- Belly and equipment tray of a tracked robot. Datum: centreline x, front axle y.
- Walls above: outside x ±150.6, y 92–680. M3 at x ±146.6, eleven from y 97 to 675; also x ±30, ±90 at y 97 and 675.
- Modules, M3: (−34, 213), (−116, 137), (−80, 319), (−116, 257), (−22, 314), (−50, 262), (23, 391), (−23, 365), (106, 194), (30, 186), (115, 654), (89, 618), (123, 388), (61, 356), (−61, 388), (−123, 356).
- Circuit board: pressed standoffs, 4.2 mm, x 21 and 115, y 249 and 311.
- 3 kg battery: M4, x ±55, y 444 and 664. The same screws, with button heads below, hold a 1.9 mm skid plate under the floor, x ±72, y 438–670.
- Ground 24 mm below the walls. A stair edge may carry 400 N.
- Wet; five a year.

A stair edge can press anywhere on this plate, and there are only 24 mm between the walls and the ground. So it should be thin and hard to dent. I use 7075-T6, 1.9 mm thick, which leaves 22 mm of ground clearance under the bare plate. Below the battery, the skid plate and its 2.2 mm screw heads bring that down to 24 − 1.9 − 1.9 − 2.2 = 18 mm. It weighs 301 × 588 × 1.9 mm × 2.81 g/cm³ = 0.95 kg; steel of that thickness would weigh nearly three times as much.

It stays flat. The walls above stiffen its edges through thirty M3 screws, and a flat plate can be bedded in sealant all round.

The outline and every hole are laser-cut in one go, so the many module positions cost little. M3 screws get 3.4 mm holes and the battery's M4 screws 4.5 mm. The standoffs are pressed into plain 4.2 mm holes; 7075-T6 is hard for that, so their hold has to be tested. The edges are then broken on the mill, since people lift the hull by them, and the plate is painted.

The model, in build123d:

```python
"""Hull floor."""

import math
from build123d import *

SKIN = 1.9
PLATE = 3.42
CLEAR = {3: 3.4, 4: 4.5, 5: 5.5, 6: 6.6, 8: 9}


def pairs(*points):
    """Each point and its twin on the other side of the first axis."""
    return [(u, side * v) for u, v in points for side in (1, -1)]


def corners(u, v):
    return pairs((u, v), (-u, v))


def moved(points, du, dv=0):
    return [(u + du, v + dv) for u, v in points]


TRACK_X = 200
TRACK_GAP = 92
TRACK_IN = TRACK_X - TRACK_GAP / 2
HULL_X = TRACK_IN - PLATE
HULL_FRONT = 92
HULL_REAR = 680
SIDE_WALL = 8
END_WALL = 10
RAIL_X = HULL_X - SIDE_WALL / 2
FRONT_Y, REAR_Y = HULL_FRONT + END_WALL / 2, HULL_REAR - END_WALL / 2
FLOOR_RAIL_YS = [FRONT_Y + k * (REAR_Y - FRONT_Y) / 10 for k in range(11)]
FLOOR_ROW = (-90, -30, 30, 90)
FLOOR_BOLTS = [(s * RAIL_X, y) for s in (1, -1) for y in FLOOR_RAIL_YS] + [(x, y) for x in FLOOR_ROW for y in (FRONT_Y, REAR_Y)]
BATTERY = (130, 210, 80)
BATTERY_Y = 554
CRADLE_T = 10
CRADLE_BOLTS = [(x, BATTERY[1] / 2 + CRADLE_T / 2) for x in (-55, 55)]
CHARGE_GUARD, CHARGE_GUARD_AT = (40, 50, 16), (102, 636)
CONTROLLER, CONTROLLER_AT = (96, 90, 30), (-75, 175)
RADIO, RADIO_AT = (50, 76, 22), (-98, 288)
TRANSMITTER, TRANSMITTER_AT = (42, 66, 18), (-36, 288)
TRACK_DRIVER, TRACK_DRIVER_ATS = (76, 46, 20), ((92, 372), (-92, 372))
CONTACTOR, CONTACTOR_AT = (60, 40, 42), (0, 378)
TERMINALS, TERMINALS_AT = (90, 22, 18), (68, 190)
POWER_BOARD_AT = (68, 280)
POWER_BOARD_HOLES = corners(47, 31)
MODULE_EDGE = 7


def feet(size):
    """The two tapped holes in the base of a cased module."""
    return [(s * (size[0] / 2 - MODULE_EDGE), s * (size[1] / 2 - MODULE_EDGE)) for s in (1, -1)]


MODULE_BOLTS = [p for size, at in ((CONTROLLER, CONTROLLER_AT), (RADIO, RADIO_AT), (TRANSMITTER, TRANSMITTER_AT), (CONTACTOR, CONTACTOR_AT), (TERMINALS, TERMINALS_AT), (CHARGE_GUARD, CHARGE_GUARD_AT), *((TRACK_DRIVER, at) for at in TRACK_DRIVER_ATS)) for p in moved(feet(size), *at)]
CRADLE_FLOOR_BOLTS = moved(pairs(*CRADLE_BOLTS), 0, BATTERY_Y)
BASE = (Align.CENTER, Align.CENTER, Align.MIN)
UNIT = {"X": Vector(1, 0, 0), "Y": Vector(0, 1, 0), "Z": Vector(0, 0, 1)}


def across(axis, at):
    """The sketch plane square to an axis. Its coordinates are (y, z) across X, (x, z) across Y and (x, y) across Z."""
    return {"X": Plane.YZ.offset(at), "Y": Plane.XZ.offset(-at), "Z": Plane.XY.offset(at)}[axis]


def facing(axis, at, point, sign):
    """A place on that plane, with its own z along the axis (sign 1) or against it."""
    plane = across(axis, at)
    return Plane(plane.from_local_coords(point), x_dir=plane.x_dir, z_dir=UNIT[axis] * sign).location


def block(axis, start, end, u, v, radius=0, mode=Mode.ADD):
    """A rectangle from u[0] to u[1] and v[0] to v[1], extruded from start to end."""
    with BuildSketch(across(axis, start)) as outline:
        with Locations((sum(u) / 2, sum(v) / 2)):
            size = abs(u[1] - u[0]), abs(v[1] - v[0])
            RectangleRounded(*size, radius) if radius else Rectangle(*size)
    extrude(outline.sketch, abs(end - start), dir=UNIT[axis] * math.copysign(1, end - start), mode=mode)


def holes(axis, face, end, d, points=((0, 0),), mouth=0):
    """Holes from a face to an end, opened at 90 degrees to the diameter "mouth"."""
    with Locations(*[facing(axis, face, p, math.copysign(1, end - face)) for p in points]):
        Cylinder(d / 2, abs(end - face), align=BASE, mode=Mode.SUBTRACT)
        if mouth:
            Cone(mouth / 2, d / 2, (mouth - d) / 2, align=BASE, mode=Mode.SUBTRACT)


with BuildPart() as floor:
    block("Z", 0, SKIN, (-HULL_X, HULL_X), (HULL_FRONT, HULL_REAR), 1)
    holes("Z", 0, SKIN, CLEAR[3], FLOOR_BOLTS + MODULE_BOLTS)
    holes("Z", 0, SKIN, CLEAR[4], CRADLE_FLOOR_BOLTS)
    holes("Z", 0, SKIN, 4.2, moved(POWER_BOARD_HOLES, *POWER_BOARD_AT))  # self-clinching M3 standoffs

result = floor.part
```
